Left half of the housing for a driven, steered axle on a model truck. Origin at the axle's centre, x forward, y left, z up, mm.
- Meets a mirrored right half at y = 0; gears go in between.
- 5 × 11 × 5 bearings. Axle shaft along y: seats end at y 19.3 and 52. Pinion shaft (z 0) and through shaft (z 27) along x: one each side of gears at x −32.5 to −22.5; a third on the through shaft, ending at x 14.3.
- Gear tips 36 mm (z 0) and 22 mm (z 27). Ring gear 31 mm, about y.
- Kingpin at y 64: knuckle shims rest at z ±12.5, round a 10 mm joint.
- Link balls, 9 mm long, M3: (−11, 37.5, 9), (−10, 7.5, 41).
- A 10 mm leaf at y 38 slides on z 39.
- Bump stop under a rail, y 21 to 24. On the front axle, a hook of that rail is the droop stop, 8 mm down.
- 5 N m about y at stall.
- Two a year.

Crossing bores, link lugs and a spring pad in one piece would take many set-ups to mill. For two a year I print it in PA12 powder and machine only what must be true: the bearing seats and dowel holes. The split seats have a 12 mm relief at the shoulder, where the cutter runs out.

The case follows the gears with 0.7 mm over their tips and a 2 mm wall. Four screws close it, in 2.3 mm pilot holes, and two dowels, pressed into holes 6.5 mm deep, line up the halves.

The lower ball sits between two 3 mm cheeks, so its bolt is held at both ends. The kingpin ears are 6 mm thick and 13 mm apart, which lets the 10 mm joint turn. The leaf's pad is 13.5 mm wide and open above, so the leaf can slide and lift. Beside it a tower carries the upper bolt, and its horn reaches y 25, right across the rail that stops it.

CAD program (build123d, mm):

```python
"""Steering housing left."""

from functools import cache
from math import acos, atan2, cos, hypot, sin
from build123d import *

X, Y, Z = Vector(1, 0, 0), Vector(0, 1, 0), Vector(0, 0, 1)
SIDES = (1, -1)  # left, right
CUT = Mode.SUBTRACT
PILOT, PILOT_CLEAR, HEAD_ROOM = 2.3, 3.2, 6.2  # for 2.9 tapping screws
HUB_D = 10
EDGE = 0.3
PIN_SLIP = 2.02
BEARING_D, BEARING_W, LIP_D, LIP = 11, 5, 8.5, 1.2  # bearing 685
END_PLAY, BORED_PLAY = 0.3, 0.2  # left in the split seats, and in the axle shaft's outer seat, which is bored from the tube's end
SHIM_T = 0.3
EAR_R = 4.5
DAMPER_Y = 42
MODULE = 1
INPUT_TEETH = 16
TRANSFER_TEETH = 34
THROUGH_TEETH = 20
DROP_TEETH = 34
THROUGH_Z = MODULE * (THROUGH_TEETH + DROP_TEETH) / 2
INPUT_Z = THROUGH_Z + MODULE * (TRANSFER_TEETH + INPUT_TEETH) / 2
GEAR_X = -32.5
GEAR_L = 10
CASE_X, CASE_WALL, CASE_TOP_R, NOSE_X = (-39, -19.5), 2, 16.7, 15.5
DRUM_R = 19.5
TUBE_D = 15
RING_BACK = 14
RING_SEAT = RING_BACK + SHIM_T + BEARING_W
STEER_TUBE, REAR_TUBE, KINGPIN_Y = 52, 78, 64
HOUSING_SCREWS, DOME_SCREW, HOUSING_GRIP = [(15.5, -15.5), (-27.5, -22.5), (-37, 13.5), (12.5, 17.5)], (-42, 66), 5
DOWELS, DOWEL_DEPTH, SEAT_RELIEF = [(-35.5, -13), (4, 19.5)], 6.5, (12, 1.5)  # the cutter that finishes a split bearing seat runs out into the relief
DOWEL_HOLES = {1: 1.95, -1: PIN_SLIP}  # pressed into the left half
SEAM_BAND, SHAFT_COLLAR = (-35.5, 1.5, 0.6), (14, 1.2)
C_EAR = (6.5, 12.5)
TOWER_Y, PAD_Z, PAD_Y, PAD_L = (16, 28), 39, (30.5, 44), 12  # the leaf's curl slides on the pad, which is open above and wide enough for it as the axle rolls
CLEVIS_T, CLEVIS_PLAY, LUG_R, STOP_HORN = 3, 0.1, 4.8, (3.5, 25)  # a horn carries the upper links' bolt at its end, and meets the rail or its hook
BALL_L = 9
STEER_LOWER, STEER_UPPER, REAR_LOWER, REAR_UPPER = (-11, 37.5, 9), (-10, 7.5, 41), (13, 37.5, 4), (0, 14.5, 35)
DAMPER_FOOT = (-26, DAMPER_Y, 7)


def at(origin, z=Z, x=None):
    """A place with its z along z and its x as near to x as it can be."""
    z = Vector(z).normalized()
    x = Vector(x) if x is not None else (X if abs(z.X) < 0.9 else Z)
    return Plane(origin=Vector(origin), x_dir=x - z * x.dot(z), z_dir=z).location


def barrel(d, a, b, mode=Mode.ADD):
    a, b = Vector(a), Vector(b)
    with Locations(at((a + b) / 2, b - a)):
        Cylinder(d / 2, (b - a).length, mode=mode)


def block(xs, ys, zs, mode=Mode.ADD):
    with Locations(tuple(sum(v) / 2 for v in (xs, ys, zs))):
        Box(*(abs(v[1] - v[0]) for v in (xs, ys, zs)), mode=mode)


def outline(points, plane=Plane.XY, radius=0):
    area = sum(a[0] * b[1] - a[1] * b[0] for a, b in zip(points, points[1:] + points[:1]))
    with BuildSketch(plane) as s:
        Polygon(*(points if area > 0 else points[::-1]), align=None)
        if radius:
            fillet(s.vertices(), radius)
    return s.sketch


def lobes(circles, plane=Plane.XY):
    """Circles (x, y, radius), each tied to the next by its two tangents."""
    with BuildSketch(plane) as s:
        for x, y, r in circles:
            with Locations((x, y)):
                Circle(r)
        for a, b in zip(circles, circles[1:]):
            way, spread = atan2(b[1] - a[1], b[0] - a[0]), acos((a[2] - b[2]) / hypot(b[0] - a[0], b[1] - a[1]))
            Polygon(*[(c[0] + c[2] * cos(way + k * spread), c[1] + c[2] * sin(way + k * spread)) for c, k in ((a, -1), (b, -1), (b, 1), (a, 1))], align=None)
    return s.sketch


def gear_radius(teeth):
    return MODULE * (teeth / 2 + 1) + 0.7


def along_x(d, xs, z, mode=Mode.ADD):
    barrel(d, (xs[0], 0, z), (xs[1], 0, z), mode)


def along_y(d, x, ys, z, mode=Mode.ADD):
    barrel(d, (x, ys[0], z), (x, ys[1], z), mode)


def housing_screws(rear):
    return HOUSING_SCREWS + [DOME_SCREW] * rear


def split_seats(rear):
    """The seats of the fore-and-aft bearings, as (z, from x, to x, the ends that have a shoulder)."""
    back, front = GEAR_X - BEARING_W, GEAR_X + GEAR_L + END_PLAY
    seats = [(THROUGH_Z, NOSE_X - LIP - BEARING_W - END_PLAY, NOSE_X - LIP, (0, 1))]
    for z in [0, THROUGH_Z] + [INPUT_Z] * rear:
        seats += [(z, back - SHIM_T * (z == 0), GEAR_X, (0,)), (z, front, front + BEARING_W, (1,))]
    return seats


@cache
def housing_shell(rear):
    """The left half of an axle: drum, tube, gear case, link lugs, and for a steering axle the kingpin yoke and the leaf's pad."""
    end = REAR_TUBE if rear else STEER_TUBE
    above = [(THROUGH_Z, gear_radius(TRANSFER_TEETH)), (INPUT_Z, CASE_TOP_R)] if rear else [(THROUGH_Z, gear_radius(THROUGH_TEETH))]
    shafts = [(0, gear_radius(DROP_TEETH)), *above]
    case = [(0, z, r + CASE_WALL) for z, r in shafts]
    lower, upper = (REAR_LOWER, REAR_UPPER) if rear else (STEER_LOWER, STEER_UPPER)
    back, front, outer_seat = GEAR_X - BEARING_W, GEAR_X + GEAR_L + BEARING_W, end - BEARING_W - BORED_PLAY
    with BuildPart() as p:
        extrude(lobes(case, Plane.YZ.offset(CASE_X[0])), amount=CASE_X[1] - CASE_X[0])
        chamfer(p.faces().sort_by(Axis.X)[0].edges(), 3)
        chamfer(p.faces().sort_by(Axis.X)[-1].edges(), 1.5)
        revolve(outline([(0, -1), (DRUM_R - 0.1, -1), (DRUM_R - 0.1, 10), (16, 14), (8.5, 22), (TUBE_D / 2, 24), (TUBE_D / 2, end), (0, end)]), Axis.Y)
        along_x(TUBE_D, (CASE_X[1] - 1, NOSE_X), THROUGH_Z)
        along_x(TUBE_D + 3, (CASE_X[1] - 1, -10), 0)
        block((CASE_X[1] - 1, NOSE_X - 3), (-1, 4.5), (5, THROUGH_Z))
        for x, z in housing_screws(rear):
            along_y(HEAD_ROOM + 2.2, x, (-1, 10), z)
        along_y(6, DOWELS[1][0], (-1, DOWEL_DEPTH + 2), DOWELS[1][1])
        along_x(SHAFT_COLLAR[0], (CASE_X[0] - SHAFT_COLLAR[1], CASE_X[0]), 0)
        for k in SIDES:  # the lower link's clevis
            cheek = Plane.XZ.offset(-lower[1] - k * (BALL_L / 2 + CLEVIS_PLAY))
            extrude(lobes([(0, 0, TUBE_D / 2 + 1), (lower[0], lower[2], EAR_R)], cheek), amount=CLEVIS_T, dir=Y * k)
        extrude(lobes([(upper[0], THROUGH_Z + 2, 6.5), (upper[0], upper[2], LUG_R)], Plane.XZ), amount=upper[1] - BALL_L / 2, dir=Y)
        if rear:
            extrude(lobes([(0, z, r + 1.2) for y, z, r in case], Plane.YZ.offset(-29)), amount=2)  # the flange round the case
            with Locations(at((CASE_X[0] + 0.5, 0, INPUT_Z - 3), -X)):
                Cone(15, 11, 14.5, align=(Align.CENTER, Align.CENTER, Align.MIN))  # the dome behind the input gear
            along_x(TUBE_D, (CASE_X[1] - 1, front + LIP), INPUT_Z)
            extrude(lobes([(DAMPER_Y, 0, 5), (DAMPER_Y, DAMPER_FOOT[2], 4.4)], Plane.YZ), amount=DAMPER_FOOT[0] + BALL_L / 2)
            barrel(PILOT, (DAMPER_FOOT[0], DAMPER_Y, DAMPER_FOOT[2]), (DAMPER_FOOT[0] + 15, DAMPER_Y, DAMPER_FOOT[2]), CUT)
            along_x(16, (CASE_X[0] - 11.5, CASE_X[0] - 1.5), INPUT_Z - 3, CUT)
        else:
            block((-4.5, 4.5), (end - 8, end), (-C_EAR[1], C_EAR[1]))
            for k in SIDES:
                extrude(lobes([(0, end - 3.5, 4.4), (0, KINGPIN_Y, 4.4)], Plane.XY.offset(k * C_EAR[0])), amount=k * (C_EAR[1] - C_EAR[0]))
            barrel(PILOT, (0, KINGPIN_Y, -C_EAR[1]), (0, KINGPIN_Y, C_EAR[1]), CUT)
            extrude(lobes([(0, z, r + SEAM_BAND[2]) for y, z, r in case], Plane.YZ.offset(SEAM_BAND[0])), amount=SEAM_BAND[1])
            along_x(SHAFT_COLLAR[0], (CASE_X[0] - SHAFT_COLLAR[1], CASE_X[0]), THROUGH_Z)
            along_x(HUB_D + 1, (CASE_X[0] - SHAFT_COLLAR[1], CASE_X[0]), THROUGH_Z, CUT)
            (inner, outer), (post, edge), (horn, reach) = TOWER_Y, PAD_Y, STOP_HORN
            tower = [(inner, 5), (outer, 5), (outer, PAD_Z - 5), (post, PAD_Z - 3), (post, upper[2] + horn), (inner, upper[2] + horn)]
            extrude(outline(tower, Plane.YZ), amount=5, both=True)
            block((-PAD_L / 2, PAD_L / 2), (post, edge), (PAD_Z - 3, PAD_Z))
            extrude(lobes([(upper[0], upper[2], horn), (-3, upper[2], horn)], Plane.XZ.offset(-reach)), amount=reach - upper[1] - BALL_L / 2 - CLEVIS_PLAY, dir=-Y)
        along_y(PILOT_CLEAR, upper[0], (-1, STOP_HORN[1]), upper[2], CUT)
        along_y(PILOT_CLEAR, lower[0], (lower[1] - BALL_L, lower[1] + BALL_L), lower[2], CUT)
        # room for the ring gear and the axle shaft, with the seats of its bearings
        seat, lip = BEARING_D / 2, LIP_D / 2
        revolve(outline([(0, -1), (16, -1), (16, 9.8), (seat + 1, RING_BACK - 0.4), (seat, RING_BACK), (seat, RING_SEAT), (lip, RING_SEAT), (lip, outer_seat),
                         (seat, outer_seat), (seat, end - EDGE), (seat + EDGE, end), (0, end)]), Axis.Y, mode=CUT)
        along_x(15.6, (front + LIP, -8), 0, CUT)
        for z, r in shafts:
            along_x(2 * r, (GEAR_X, GEAR_X + GEAR_L + END_PLAY), z, CUT)
            open_behind = z == THROUGH_Z and not rear
            along_x(LIP_D, (CASE_X[0] if open_behind else back - 0.4 - SHIM_T * (z == 0), NOSE_X if z == THROUGH_Z else front + LIP), z, CUT)
        for z, start, stop, shoulders in split_seats(rear):
            along_x(BEARING_D, (start, stop), z, CUT)
            for k in shoulders:
                along_x(SEAT_RELIEF[0], [(start, start + SEAT_RELIEF[1]), (stop - SEAT_RELIEF[1], stop)][k], z, CUT)
        split(bisect_by=Plane.XZ, keep=Keep.BOTTOM)
    return p.part


rear = False
side = 1

with BuildPart() as p:
    add(housing_shell(rear) if side > 0 else mirror(housing_shell(rear), Plane.XZ, mode=Mode.PRIVATE))
    for x, z in housing_screws(rear):
        if side > 0:
            along_y(PILOT, x, (0, 10), z, CUT)
        else:
            along_y(PILOT_CLEAR, x, (-HOUSING_GRIP, 0), z, CUT)
            along_y(HEAD_ROOM, x, (-25, -HOUSING_GRIP), z, CUT)
    for x, z in DOWELS:
        along_y(DOWEL_HOLES[side], x, (0, side * DOWEL_DEPTH), z, CUT)

result = p.part
```
